Between a drone's two hub plates, 64 mm apart, this ring keeps spray off the electronics, which reach out to radius 95 mm; folding arms need everything beyond radius 115. Leads pass it in split rubber grommets made for flat panels 4 mm thick. Measured above the lower plate, there are six 22 mm grommet holes at height 30, every 60 degrees from +x; two of 17 mm at height 22, facing the rear (+y) at x = ±11; and three of 10 mm at height 42, at 40, 140 and 270 degrees. A 3 mm sponge ring seals against each plate and should be squeezed to 2 mm. The lower plate has M3 holes at radius 90, at 90, 210 and 330 degrees. Loads are only the tug of leads. We build 100 a year.

Eleven openings face ten ways round a ring, which would need a mould full of slides. For 100 a year, PA12 printed from powder costs no tool and gives every port its shape at once.

The wall is 2 mm thick with an outer radius of 100 mm. It is 60 mm high, which leaves 2 mm for the sponge at each plate. Three feet, 2 mm high under the screw lugs, stand on the lower plate and set that squeeze, however hard the screws are turned. Flanges 5 mm wide at top and bottom give the sponge a seat and stiffen the ring.

A grommet would not seal on a curved wall. Each port is therefore a flat boss 4 mm thick, 7 mm wider than its hole, and the wall is cleared behind it for the grommet's lip. The boss faces stand only a little outside the ring, well within radius 115.

The part in CadQuery (millimetres):

```python
"""Hub wall. It stands on three feet, which set the squeeze of the lower gasket. Each port is flat on both sides, for its grommet."""

import math
import cadquery as cq

ARM_Z = 415
ARM_ANGLES = range(0, 360, 60)
CLEAR = {3: 3.4, 4: 4.5, 5: 5.5, 6: 6.6}  # clearance holes
HUB_LOW = -30
HUB_HIGH = 34
FLOOR_Z = ARM_Z + HUB_LOW
POST_H = HUB_HIGH - HUB_LOW
WALL_R, WALL_T, WALL_RIM, WALL_LUG_R, WALL_LUG_T, WALL_LUG_ANGLES = 100, 2, 5, 90, 4.5, (90, 210, 330)
WALL_SEAL = 2
PORT_R, PORT_T, GROMMET_LIP = 96.5, 4, 1  # every lead passes the wall in a split grommet that grips it
ARM_PORT, MAIN_PORT, THIN_PORT, THIN_PORT_Z, THIN_PORT_ANGLES = 22, 17, 10, 12, (270, 40, 140)  # the thin leads: GPS and both antennas
BOARD_T = 2
BOARD_LIFT = 5
BOARD_Z = FLOOR_Z + BOARD_LIFT
MAIN_PADS = [(-11, 44), (11, 44)]
TERMINAL_H = 10
LUG_BARREL = (10, 12, 28)
MAIN_Z = BOARD_Z + BOARD_T + TERMINAL_H + LUG_BARREL[0] / 2
PRINT_PLAY = 0.2


def polar(r, angle):
    return r * math.cos(math.radians(angle)), r * math.sin(math.radians(angle))


def port_plane(angle, z):
    """The seat of a port, facing outwards."""
    return cq.Plane(origin=(*polar(PORT_R, angle), z), xDir=(*polar(1, angle + 90), 0), normal=(*polar(1, angle), 0))


WALL_HOLES = [polar(WALL_LUG_R, a) for a in WALL_LUG_ANGLES]
ARM_PORTS = [port_plane(a, ARM_Z - FLOOR_Z) for a in ARM_ANGLES]
MAIN_PORTS = [cq.Plane(origin=(x, PORT_R, MAIN_Z - FLOOR_Z), xDir=(-1, 0, 0), normal=(0, 1, 0)) for x, _ in MAIN_PADS]
THIN_PORTS = [port_plane(a, ARM_Z + THIN_PORT_Z - FLOOR_Z) for a in THIN_PORT_ANGLES]

low, high, rim, inner = WALL_SEAL, POST_H - WALL_SEAL, WALL_R - WALL_RIM, WALL_R - WALL_T
wall = (
    cq.Workplane("XZ")
    .polyline([(rim, low), (WALL_R, low), (WALL_R, high), (rim, high), (rim, high - WALL_T), (inner, high - WALL_T), (inner, low + WALL_T), (rim, low + WALL_T)])
    .close()
    .revolve(360, (0, 0, 0), (0, 1, 0))
)

lug = (
    cq.Workplane("XY", origin=(0, 0, low))
    .polyline([(WALL_R - 1.5, 12), (WALL_LUG_R - 6, 6), (WALL_LUG_R - 6, -6), (WALL_R - 1.5, -12)])
    .close()
    .extrude(WALL_LUG_T - low)
    .edges("|Z and <X")
    .fillet(4)
)
for angle in WALL_LUG_ANGLES:
    wall = wall.union(lug.rotate((0, 0, 0), (0, 0, 1), angle))
wall = wall.union(cq.Workplane("XY").pushPoints(WALL_HOLES).circle(8 / 2).extrude(low))
wall = wall.cut(cq.Workplane("XY").pushPoints(WALL_HOLES).circle(CLEAR[3] / 2).extrude(WALL_LUG_T))

for ports, d in ((ARM_PORTS, ARM_PORT), (MAIN_PORTS, MAIN_PORT), (THIN_PORTS, THIN_PORT)):
    for port in ports:
        wall = (
            wall.union(cq.Workplane(port).circle(d / 2 + 3.5).extrude(PORT_T))
            .cut(cq.Workplane(port).circle(d / 2 + GROMMET_LIP + PRINT_PLAY).extrude(-PORT_T))
            .cut(cq.Workplane(port).circle(d / 2).extrude(PORT_T))
        )

result = wall
```
